In a three-pole contactor this part links the magnet's armature to four spring-loaded contact bridges, and makes ten million strokes of 5 mm; 200,000 are needed a year. Measured from the middle pole and forward from the armature's back, three bridges (1.5 mm thick, waist 4.8 wide and 9.6 long between 6.4 mm shoulders) hang at x = 0 and ±11.6 with their undersides at 24.5, and a small one (0.8 thick, waist 2.4 by 6.6, shoulders 3.8) at x = 22.3 and 18.6; each is pressed rearward by a spring, 9.5 mm long and 4.6 in diameter, or 9.1 and 2.4, with up to 6 N. The armature, up to 14.5 mm thick, hangs on a 3 mm spring pin 4 mm behind its back, return springs of 4.8 mm inner diameter push at x = ±13, barriers between the poles leave slots 2.6 mm wide, and a 6 x 4 mm post must reach 44 mm forward to drive accessories.

The carrier insulates the phases while it moves, so it is one moulding in flame-retardant PA6-GF30. A 2.2 mm web runs in the barrier slots with 0.2 mm a side and closes most of them.

Each bridge has a tower with a window. The upper part is 6.7 mm wide and passes the shoulders; the lower part is 5.1 mm and takes only the waist. So the bridge goes in high, drops, and is then trapped, with 9 mm of tower between its shoulders. A round peg under each roof centres the spring.

The tool parts through the web, so all windows lie along the pull. Two side cores form the pin holes in the ears. These are 3.7 mm and let the armature settle on the core. Pegs of 4.4 mm centre the return springs, and thin roofs reach out over the bridges as shields.

The ears are the weak spot: their weld lines take every closing blow and need a life test.

CAD program (FreeCAD, mm):

```python
"""Carrier, with x across from the middle pole, y up and z forward from the contactor's rear face.

The armature's back, from which the brief measures, lies at z = SEAM (53) when the contactor is open.
"""

import math

import FreeCAD as App
import Part
from FreeCAD import Vector

DRAFT = 0.5
WALL = 1.2
FRONT = 97
STRIP = 22.3
PITCH = 11.6
POLES = (-PITCH, 0, PITCH)
STROKE, OVERTRAVEL = 5, 1.5
SEAM = 53
STACK_ROOM = 14.8
YOKE = 8
PIN_D = 3
HOLE_PLAY = 0.1
RETURN_X = 13
PEG_D = 4.4
CARRIER_PEG = 1.6
STEP_FACE = 76.5
STRAP_TOP = 72
TIP_T = 1
BRIDGE = dict(t=1.5, length=30, end=5.2, shoulder=6.4, waist=4.8, neck=9.6, peg=2.6)
BRIDGE_Z = STRAP_TOP + 2 * TIP_T + STROKE - OVERTRAVEL
SEAT_DEPTH = 10
AUX_TOP = STEP_FACE - SEAT_DEPTH
AUX_TIP_T = 0.8
AUX_BRIDGE = dict(t=0.8, length=16, end=3.2, shoulder=3.8, waist=2.4, neck=6.6, peg=1.2)
AUX_BRIDGE_Z = AUX_TOP + 2 * AUX_TIP_T + STROKE - OVERTRAVEL
WEB, TOWER_W, TOWER_Y, TOWER_TOP = 2.2, 8.8, 4.5, 90
AUX_TOWER_W, AUX_TOWER_Y, AUX_TOWER_Z = 6, 3, (60, 83)
ROOF, GUIDE_H, EAR_T, EAR_HOLE = 1.5, 3.5, 2, 3.7  # the ears' holes clear the spring pin's free 3.5
FLOAT = (EAR_HOLE - PIN_D - HOLE_PLAY) / 2
SHIELD_W, SHIELD_Y, AUX_SHIELD_Y = 7.2, 10, 8  # roofs between the contacts and the covers' openings
POST_W, POST_H = 6, 4
CONTACT_SPRING = dict(wire=0.5, outer=4.6, active_coils=9, free_length=14, fitted_length=TOWER_TOP - ROOF - BRIDGE_Z - BRIDGE["t"])
AUX_SPRING = dict(wire=0.3, outer=2.4, active_coils=14, free_length=10.6, fitted_length=AUX_TOWER_Z[1] - ROOF - AUX_BRIDGE_Z - AUX_BRIDGE["t"])


def span(size, centre=0):
    return centre - size / 2, centre + size / 2


def blocks(x, y, z, at=(0,), fit=False):
    """Blocks between the limits x, y and z, at each x in at, and at both ends of the product.
    Along y they narrow by the draft, from the first limit to the second; with fit, the sizes hold at the narrow end."""
    depth = abs(y[1] - y[0])
    lean = depth * math.tan(math.radians(DRAFT))
    (x0, x1), (z0, z1) = ((a - lean * fit, b + lean * fit) for a, b in (x, z))
    # a wedge narrows towards +y, so a block that narrows inwards starts on the -y side
    y0, y1 = y if y[0] < y[1] else (-y[0], -y[1])
    wedge = Part.makeWedge(x0, y0, z0, z0 + lean, x0 + lean, x1, y1, z1, z1 - lean, x1 - lean)
    mirrored = wedge.mirror(Vector(0, 0, 0), Vector(0, 1, 0))
    solids = [half.translated(Vector(shift, 0, 0)) for shift in at for half in (wedge, mirrored)]
    return solids[0].fuse(solids[1:])


# A web in the barriers' slots, a tower for each bridge and two ears for the armature
towers = [(POLES, TOWER_W, TOWER_Y, (SEAM, TOWER_TOP), BRIDGE, BRIDGE_Z, CONTACT_SPRING),
          ([STRIP], AUX_TOWER_W, AUX_TOWER_Y, AUX_TOWER_Z, AUX_BRIDGE, AUX_BRIDGE_Z, AUX_SPRING)]
ear_x, pin_z = (STACK_ROOM + EAR_T) / 2, SEAM - YOKE / 2

carrier = Part.makeBox(2 * PITCH, WEB, TOWER_TOP - SEAM, Vector(-PITCH, -WEB / 2, SEAM))
carrier = carrier.fuse(
    Part.makeBox(
        STRIP - AUX_TOWER_W / 2 + 1 - PITCH, WEB, TOWER_TOP - AUX_TOWER_Z[0], Vector(PITCH, -WEB / 2, AUX_TOWER_Z[0])
    )
)
carrier = carrier.fuse(blocks(span(SHIELD_W), (0, SHIELD_Y), (TOWER_TOP - ROOF, TOWER_TOP)))
carrier = carrier.fuse(
    blocks(span(AUX_TOWER_W, STRIP), (0, AUX_SHIELD_Y), (AUX_TOWER_Z[1] - ROOF, AUX_TOWER_Z[1]))
)

for xs, width, half, (low, high), bridge, floor, spring in towers:
    carrier = carrier.fuse(blocks(span(width), (0, half), (low, high), at=xs))
    carrier = carrier.cut(blocks(span(width - 2 * WALL), (half, WEB / 2), (low + ROOF, floor - ROOF), at=xs))
    # the bridge goes in through the wide part of the window, and its waist drops into the narrow part
    roof = high - ROOF
    for size, start in ((bridge["waist"], floor), (bridge["shoulder"], floor + GUIDE_H)):
        carrier = carrier.cut(blocks(span(size + 0.3), (half, 0), (start, roof), at=xs, fit=True))
    spring_pegs = [
        Part.makeCylinder((spring["outer"] - 2 * spring["wire"] - 0.3) / 2, 1.2 + 0.5, Vector(x, 0, roof - 1.2))
        for x in xs
    ]
    carrier = carrier.fuse(spring_pegs)

# the armature hangs on the rear of the ears' holes, and is free to settle on the core
carrier = carrier.cut(blocks(span(STACK_ROOM), (TOWER_Y, 0), (SEAM - 1, SEAM + FLOAT), fit=True))
carrier = carrier.fuse(
    blocks(span(EAR_T), (0, TOWER_Y), (pin_z - PIN_D - 0.5, SEAM + 1), at=(-ear_x, ear_x))
)
hole_reach = STACK_ROOM / 2 + EAR_T + 1
carrier = carrier.cut(
    Part.makeCylinder(EAR_HOLE / 2, 2 * hole_reach, Vector(-hole_reach, 0, pin_z + FLOAT), Vector(1, 0, 0))
)

return_pegs = [
    Part.makeCylinder(PEG_D / 2, CARRIER_PEG + 1, Vector(x, 0, SEAM - CARRIER_PEG))
    for x in (RETURN_X, -RETURN_X)
]
carrier = carrier.fuse(return_pegs)

post = Part.makeBox(POST_W, POST_H, FRONT - TOWER_TOP + 1, Vector(-POST_W / 2, -POST_H / 2, TOWER_TOP - 1))
window = Part.makeBox(
    POST_W - 2 * ROOF, POST_H, FRONT - 2 - (TOWER_TOP + 1), Vector(ROOF - POST_W / 2, -POST_H / 2, TOWER_TOP + 1)
)
carrier = carrier.fuse(post).cut(window)

result = carrier.removeSplitter()
Part.show(result)
```
